Abrasive dust must not follow a spindle housing out of the grinding chamber to the slideways behind. The housing is 180 mm in diameter and slides up to 350 mm through a 12 mm deck, and this part holds a bought wiper of 180 x 195 x 10 mm round it. The deck's opening is a slot 208 mm wide with its round end centred on the housing; behind the housing the slot runs on to the deck's rear edge, and a separate 4 mm plate, screwed to the deck's face away from the chamber, shuts it there. The housing is pushed in along this slot with the part already on it, and may end up a few tenths of a millimetre off centre. The part is secured from the chamber side, and we need two for each of 40 machines a year.

What this ring must do is hold the wiper and still follow the housing. A spigot of 207 mm diameter fills the 12 mm deck and runs along the 208 mm slot as the head goes in. A flange of 250 x 5 mm laps the round end by 21 mm.

The wiper is pressed into a 195 mm bore against a shoulder 3 mm thick. The shoulder's 182 mm bore clears the housing by 1 mm.

Four 6.6 mm holes for M6 screws let the ring shift 0.3 mm any way. The wiper centres it on the housing before the screws are tightened. Behind the housing there is no deck to screw into, so the holes stand at the sides, 10 mm outside the slot.

Everything but the holes is round, so I turn it from a ring of S235 tube, which wastes little at this bore, and blacken it.

CAD program (CadQuery, mm):

```python
"""Wiper ring. Holds the wiper that keeps grit from a head's ways; it centres itself on the spindle housing."""

import cadquery as cq

DECK_T = 12
SLOT_X = 104
QUILL_D = 180
QUILL_WIPER = (180, 195, 10)
CLEAR = {3: 3.4, 4: 4.5, 5: 5.5, 6: 6.6, 8: 9, 10: 11, 12: 13.5, 16: 17.5}

QUILL_WIPER_Z = -9

top = 5

# Spigot and flange
part = (
    cq.Workplane("XY")
    .circle((2 * SLOT_X - 1) / 2)
    .extrude(-DECK_T)
    .union(cq.Workplane("XY").circle(250 / 2).extrude(top))
    .faces("<Z or >Z")
    .edges()
    .chamfer(0.5)
)

# Stepped bore, with a lead at both ends
part = (
    part.faces(">Z")
    .workplane(origin=(0, 0, top))
    .hole(QUILL_D + 2)
    .faces(">Z")
    .workplane(origin=(0, 0, top))
    .hole(QUILL_WIPER[1], top - QUILL_WIPER_Z)
)
part = part.faces("<Z").edges(cq.selectors.RadiusNthSelector(0)).chamfer(1)
part = part.faces(">Z").edges(cq.selectors.RadiusNthSelector(0)).chamfer(1)

# Clearance holes for the M6 screws
part = (
    part.faces(">Z")
    .workplane(origin=(0, 0, top))
    .rarray(2 * (SLOT_X + 10), 2 * 28, 2, 2)
    .hole(CLEAR[6], top)
)

result = part
```
